In the head of a beading machine a horizontal steel tube, 120 mm outside, carries the lower roll's shaft and sticks out at the front. Two upright plates hold it up, one at the front and one at the back of the head's column. I need this plate; 120 a year.

Datum is the tube's axis. The column's side plates stand 60 mm to either side of it, and its foot plate's top is 328 mm below. The plate is welded to tube, sides and foot. Dowels in the foot leave 30 mm for its thickness.

At the rated roll force of 15 kN the tube levers over the front plate and presses it down with 52 kN. At the back the tube is forced upward, against a separate bridge above it. The head is stress-relieved after welding and painted.

The worst load is 52 kN straight down, so the plate is a short column with a cradle on top. I laser cut it from 15 mm S355, which welds well to the head's other plates.

It is 120 mm wide and fills the space between the side plates. The tube is just as wide, so a cradle cut up to the axis would run out to nothing at its edges. The plate therefore stops 30 mm below the axis. There the arc is 104 mm wide and leaves an 8 mm land on each side.

The cradle bears 52,000 / (104 × 15) = 33 MPa, and the full section below it 52,000 / (120 × 15) = 29 MPa. The weld round the arc ties the tube in.

The back plate is loaded less, but using one shape for both saves a drawing and a mix-up.

CAD program (OpenSCAD, mm):

```openscad
// Saddle plate. Front and back wall of the column; the horn lies in it.

$fn = 96;

Z_DECK = 555;
Z_LOW = 898;
HEAD_W = 150;
SIDE_T = 15;
HEAD_GAP = HEAD_W - 2 * SIDE_T;
HEAD_FOOT_T = 15;
Z_COLUMN = Z_DECK + HEAD_FOOT_T;
HORN_D = HEAD_GAP;
SADDLE_DROP = 30;

linear_extrude(SIDE_T)
    difference() {
        translate([-HEAD_GAP / 2, Z_COLUMN - Z_LOW])
            square([HEAD_GAP, Z_LOW - SADDLE_DROP - Z_COLUMN]);
        circle(d = HORN_D);
    }
```
